Two batteries stand on the floor of the mower's electrical box, and each must be kept from sliding on slopes of 45 degrees. Please design what holds one battery's foot; we need 1,200 a year.

The battery is 181 mm long, 77 mm deep and 170 mm high, and weighs 6.6 kg. Its length varies a little. A foam pad on the box's front wall backs it in front, and a strap holds its top. The floor is 1.5 mm steel sheet.

There is little room: an upright plate stands 3 mm behind the battery, and at one end a mounting rail starts 3.5 mm away. The battery is lifted out upward for replacement. The box is ventilated, so it may be damp inside.

With 3 mm to spare behind the battery, only thin sheet fits. The fence is a low U, folded from a strip of 1.9 mm DC01 that is 15 mm high. It holds the back and both ends; the foam pad looks after the front.

Inside it is 181.4 mm long, 0.4 mm more than the battery. Only the back is welded to the floor, so the 50 mm legs can spring out for a battery that is slightly too long.

On a 45-degree side slope the battery pushes on one leg with 6.6 × 9.81 × 0.707 = 46 N. Spread along the leg, that gives about 1.1 N m at the corner and 120 MPa, close to the 140 MPa at which DC01 may yield. Friction on the floor isn't counted, and the strap has to help with jolts.

The fence is powder-coated with the box.

CAD program (CadQuery, mm):

```python
"""Battery fence. Only its back is welded to the floor, so that its legs spring to the battery's length; y = 0 is the battery's front"""

import cadquery as cq

THIN, THIN_R = 1.9, 1.9
BATTERY = (181, 77, 170)
FENCE_H, FENCE_LEG = 15, 50

half, back = BATTERY[0] / 2 + 0.2 + THIN, BATTERY[1] + THIN
front = cq.Workplane("XY", origin=(0, back - FENCE_LEG, 0))

inside = (
    front.box(2 * (half - THIN), FENCE_LEG - THIN, FENCE_H, centered=(True, False, False))
    .edges("|Z and >Y")
    .fillet(THIN_R)
)
fence = (
    front.box(2 * half, FENCE_LEG, FENCE_H, centered=(True, False, False))
    .edges("|Z and >Y")
    .fillet(THIN_R + THIN)
    .cut(inside)
)

result = fence
```
